A small upright die cuts and bends LED leads. This part joins its air cylinder and its two guide pillars to the machine's table.

Positions are from the cylinder's axis, front to rear and across.
- Cylinder: 45 mm square, standing on this part, with M5 screws from above at two opposite corners of a 34 mm square. It pushes up with 402 N.
- Pillars: 10 mm across, 28.5 mm in front and 29.5 behind, each with an M5 thread in its lower end. They hold the die's upper plate, so they pull on this part when the die stalls.
- Table: M5 threads 15 mm to each side, 43.5 in front and 30.5 behind; two 4 mm dowels 17 mm to each side, 31.5 in front. The die is first set to the machine's track, and the dowel holes are then drilled and reamed together with the table.
- Bins stand 23 mm to each side.
- It must come off the table with the cylinder in place.

Make 40 a year.

The 402 N runs in a loop from the cylinder through this base and up the pillars. When the die stalls, each pillar pulls with about 200 N, so a 12 mm plate of 6061 is ample. It is milled from bar and anodised. At 44 mm wide it clears the bins by 1 mm a side, and it is 89 mm long.

Each pillar stands in a recess 10.05 mm across and 3 deep, which sets its place. An M5 screw comes up from below with its head sunk 5.5 mm, so the underside stays flat on the table. That leaves 3.5 mm of metal under the head.

The four table screws are sunk from above and lie outside the cylinder's outline, so a key reaches them with the cylinder on. The dowel holes are 4.02 mm, free on dowels that stay tight in the table. That is only about 0.01 mm of play, so they are not made at the mill but at assembly, through this part and the table together. The cylinder's screws have M5 threads through the full thickness.

The model, in CadQuery:

```python
"""Die base. The cylinder's axis stands at y = -4.5, the front is toward -y, and z = 0 is the underside."""

import cadquery as cq

CLEARANCE = {3: 3.4, 4: 4.5, 5: 5.5, 6: 6.6, 8: 9, 12: 13.5}
COUNTERBORE = {3: 6.5, 4: 8, 5: 10, 6: 11, 8: 15}
DOWEL_FREE = 4.02
DIE_Y = -4.5
PILLARS_Y = (-33, 25)
PILLAR_HOLE = 10.05
PILLAR_SEAT = 3
DIE_BASE, DIE_BASE_SCREWS, DIE_BASE_DOWELS = (44, -56, 33, 12), [(x, y) for x in (-15, 15) for y in (-48, 26)], [(x, -36) for x in (-17, 17)]
DIE_PITCH, DIE_SCREW = 34, 5


def make_die_base():
    w, front, rear, t = DIE_BASE
    pillars = [(0, y) for y in PILLARS_Y]
    reach = DIE_PITCH / 2
    underside = cq.Workplane("XY")
    top = cq.Workplane("XY", origin=(0, 0, t))
    return (
        cq.Workplane("XY")
        .box(w, rear - front, t, centered=(True, False, False))
        .translate((0, front, 0))
        .copyWorkplane(top)
        .pushPoints(DIE_BASE_SCREWS)
        .cboreHole(CLEARANCE[5], COUNTERBORE[5], 5.5)
        .pushPoints(DIE_BASE_DOWELS)
        .hole(DOWEL_FREE)
        .pushPoints(pillars)
        .cboreHole(CLEARANCE[5], PILLAR_HOLE, PILLAR_SEAT)
        .pushPoints([(-reach, DIE_Y - reach), (reach, DIE_Y + reach)])
        .hole(DIE_SCREW)
        # The pillars' screw heads sink into the underside
        .copyWorkplane(underside)
        .pushPoints(pillars)
        .circle(COUNTERBORE[5] / 2)
        .cutBlind(5.5)
    )


result = make_die_base()
```
